Under the left arm of a lifting suit, straps rub on a thin stretch-knit vest. Design the piece that protects it there.

Take heights from the floor and depths from the hip line. A 25 mm chest band runs round the ribs at 1,180 mm. A 25 mm stay climbs from its last stitch on the belt, 35 mm behind the hip line and 1,036 mm up. It crosses the band about 44 mm ahead of the line, and is about 75 mm ahead at a height of 1,238 mm. A small loop that guides the band is tacked on your piece 74 mm behind the line, with its feet up to 25 mm above and below the band's middle.

The belt's top is at 1,060 mm and the armhole's lowest edge at 1,250 mm. The stay pulls up to 120 N along itself and shifts a little with each lift. The vest must still bend with the wearer. 20 a year.

Rubbing is the load here, so I want a thin, hard-wearing cloth that doesn't stretch under the straps. Black ripstop nylon of 0.5 mm does that and adds little bulk under the arm.

At the band's height the panel reaches from about 87 mm ahead of the hip line to 94 mm behind it. That puts cloth under the slanting stay, and under the loop's feet with a margin at the back.

It stands from 1,062 to 1,236 mm. The lower edge stays 2 mm clear of the belt, and the upper one 14 mm below the armhole, so the arm doesn't meet a stiff edge.

The ribs widen upward, so the panel is no plain rectangle when it is flat. I have it laser-cut to its pattern and sewn on the vest.

CAD program (FreeCAD, mm):

```python
"""Left side panel. Ripstop under the arm: it keeps stay and chest band from chafing the knit."""

import math
import FreeCAD as App
import Part
from FreeCAD import Vector

VEST_BODY = [(1060, 150, -106, 102, 2.6), (1270, 172, -128, 118, 2.6)]
KNIT = 0.5
TAPE = 0.5
TRUNK_STEP = 15
SIDE_PANEL_Z = (1062, 1236)


def rim(row, bearing):
    """The point of a section that faces toward the bearing."""
    z, a, y0, y1, n = row
    q, b = n / (n - 1), (y1 - y0) / 2
    c, s = a * math.cos(math.radians(bearing)), b * math.sin(math.radians(bearing))
    reach = (abs(c) ** q + abs(s) ** q) ** (1 / q)
    return Vector(math.copysign(a * (abs(c) / reach) ** (q - 1), c), (y0 + y1) / 2 + math.copysign(b * (abs(s) / reach) ** (q - 1), s), z)


def skin(rows, bearing, lift=0.0):
    """The plane that touches the body at that bearing, as a point and its outward normal."""
    p, q = (rim(row, bearing) for row in rows)
    across = Vector(-math.sin(math.radians(bearing)), math.cos(math.radians(bearing)), 0)
    normal = across.cross(q - p).normalize()
    return p + normal * lift, normal


def meet(*planes):
    a, b, c = (normal for _, normal in planes)
    u, v, w = (normal.dot(origin) for origin, normal in planes)
    return (b.cross(c) * u + c.cross(a) * v + a.cross(b) * w) * (1 / a.dot(b.cross(c)))


def band(rows, bearings, low, high, lift=0.0, short=0.0):
    """Rungs of a panel that goes round the body, between two edges; its ends stop short of the first and last bearing."""
    faces = [skin(rows, b, lift) for b in bearings]
    ends = []
    for k, way in ((0, 1), (-1, -1)):
        foot, head = (rim(row, bearings[k]) for row in rows)
        angle = math.radians(bearings[k])
        across = Vector(-math.sin(angle), math.cos(angle), 0)
        ends.append((foot + across * (way * short), (head - foot).cross(faces[k][1]).normalize()))
    planes = [ends[0], *faces, ends[1]]
    return [tuple(meet(f, g, (Vector(0, 0, z), Vector(0, 0, 1))) for z in (high, low)) for f, g in zip(planes, planes[1:])]


def steps(first, last, step):
    return [first + k * step for k in range(round((last - first) / step) + 1)]


def pattern(rungs, thickness, ease=12.0):
    """Rounds each rung into a fold as soft as its neighbours allow, and follows the cloth's two edges through the folds."""
    normals = [(b - a + d - c).cross(c + d - a - b).normalize() for (a, b), (c, d) in zip(rungs, rungs[1:])]
    runs = [[(*rungs[0], normals[0])]]
    for k in range(1, len(rungs) - 1):
        (left, right), before, after = rungs[k], normals[k - 1], normals[k]
        axis = (right - left).normalize()
        angle = math.atan2(before.cross(after).dot(axis), before.dot(after))
        edges = [[rungs[k + way][s] - rungs[k][s] for s in (0, 1)] for way in (-1, 1)]
        room = min((axis.cross(e).Length - 1.1 * thickness) / 2 for pair in edges for e in pair)
        setback = min(room, ease, 400 * math.tan(abs(angle) / 2))
        radius = setback / math.tan(abs(angle) / 2)
        inward = math.copysign(radius, angle)
        centre = left - before.cross(axis) * setback + before * inward
        drift = [[axis.dot(e) * setback / axis.cross(e).Length for e in pair] for pair in edges]
        bend = []
        for f in (0, 0.25, 0.5, 0.75, 1):
            normal = before * math.cos(f * angle) + axis.cross(before) * math.sin(f * angle)
            bend.append((*(centre - normal * inward + axis * (s * (right - left).Length + drift[0][s] * (1 - f) ** 2 + drift[1][s] * f * f) for s in (0, 1)), normal))
        runs[-1].append(bend[0])
        runs += [bend, [bend[-1]]]
    runs[-1].append((*rungs[-1], normals[-1]))
    return runs


def corners(left, right, n, thickness):
    half = n * (thickness / 2)
    return [left - half, right - half, right + half, left + half]


def flat_face(points):
    return Part.Face(Part.makePolygon([*points, points[0]]))


def spline(points):
    curve = Part.BSplineCurve()
    curve.interpolate(Points=list(points), Parameters=[float(k) for k in range(len(points))])
    return curve.toShape()


def draped(runs, thickness):
    """The solid of a pattern: flats and rolled folds of one thickness."""
    faces = [flat_face(corners(*row, thickness)) for row in (runs[0][0], runs[-1][-1])]
    for run in runs:
        rails = list(zip(*(corners(*row, thickness) for row in run)))
        if len(run) == 2:
            faces += [flat_face([*a, *b[::-1]]) for a, b in zip(rails, rails[1:] + rails[:1])]
        else:
            rails = [spline(r) for r in rails]
            faces += [Part.makeRuledSurface(a, b) for a, b in zip(rails, rails[1:] + rails[:1])]
    shell = Part.makeShell(faces)
    shell.sewShape()
    return Part.makeSolid(shell)


rungs = band(VEST_BODY, steps(-45, 60, TRUNK_STEP), *SIDE_PANEL_Z, KNIT / 2 + TAPE / 2, short=-8)
thickness = TAPE
ease = 40

result = draped(pattern(rungs, thickness, ease), thickness)
Part.show(result)
```
